Visitors' sleeves brush past the side edges of the aluminium sheet on a robot's chest. A strip is needed to cover and hold down each edge.

1. The sheet is aluminium 5052-H32, 0.8 mm thick, with a tread pattern of bars raised another 0.2 mm. It is bonded with a 0.2 mm glue line to plywood 6 mm thick.
2. It is curved to a radius of 740 mm. Its side edges are straight, parallel to the curve's axis, and 518 mm long.
3. Round-head nails, 1.4 x 8 mm, hold the strip. The sheet has four holes for them along a line 4 mm in from its edge, at 22, 180, 338 and 496 mm from its lower end. The nails must not come out behind the plywood.
4. Another strip along the top of the sheet ends 9 mm short of the side edge.
5. It should match the sheet's look.
6. Four a year.

The strip is cut by laser from plain sheet of the same alloy, 5052-H32, then brushed and deburred, since sleeves touch it.

It is 8 mm wide, which centres it on the nail line, puts its outer side flush with the sheet's edge and leaves 1 mm to the top strip. Because it runs parallel to the curve's axis it can stay flat: across 8 mm a radius of 740 mm falls away by only 4² / (2 x 740) = 0.01 mm. No rolling is needed. It rests on the sheet's raised bars, which leave gaps of up to 0.2 mm under it.

The length is the edge's full 518 mm. At 1 mm thick, and on bars 0.2 mm high, it leaves a nail 8 − 1 − 0.2 − 0.8 − 0.2 = 5.8 mm of plywood, out of 6 mm. The point then stops only 0.2 mm short of the back, and comes out if the plywood is a little thin. So nip 1 mm off each nail's point before driving it, which leaves 1.2 mm of wood behind. Four 1.8 mm holes at 158 mm pitch clear the nails and match those in the sheet.

The model, in CadQuery:

```python
"""Chest trim. x = 0 is the nail line, z = 0 lies on the sheet, and y runs up the chest, from -133 at the strip's lower end to 385."""

import math
import cadquery as cq

BOW_R = 745
BOW_ANGLE = 25
LEAN = 27
PLY_T = 3  # a bowed front is a backing and a face ply, glued together on a form, so that it keeps its bow
FRONT_T = 2 * PLY_T
CHEST_R = BOW_R - FRONT_T  # outside radius of the chest's plywood
CHEST_TOP = 387
BORDER, CHEST_BORDER = 9, 28  # about the bare wood beside the chest's sheet, and that under it
TRIM_T = 1
TRIM_W = 8


def mitre(r, u):
    """How far below y = 0 the lower edge of the chest's plywood lies, u round its curve."""
    return r * math.cos(u / r) * math.tan(math.radians(LEAN / 2))


FRONT_MID = BOW_R - FRONT_T / 2
FRONT_HALF = FRONT_MID * math.radians(BOW_ANGLE)
CLAD_HALF = FRONT_HALF - BORDER + 2
CHEST_CLAD_Z = (round(CHEST_BORDER - mitre(CHEST_R, CLAD_HALF)), CHEST_TOP - 2)


def spaced(ends, count, inset=22):
    return [ends[0] + inset + k * (ends[1] - ends[0] - 2 * inset) / (count - 1) for k in range(count)]


NAIL_HOLE = 1.8
NAILS = [(0, v) for v in spaced(CHEST_CLAD_Z, 4)]

result = (
    cq.Workplane("XY")
    .center(0, sum(CHEST_CLAD_Z) / 2)
    .rect(TRIM_W, CHEST_CLAD_Z[1] - CHEST_CLAD_Z[0])
    .extrude(TRIM_T)
    .faces(">Z")
    .workplane(origin=(0, 0, 0))
    .pushPoints(NAILS)
    .hole(NAIL_HOLE)
)
```
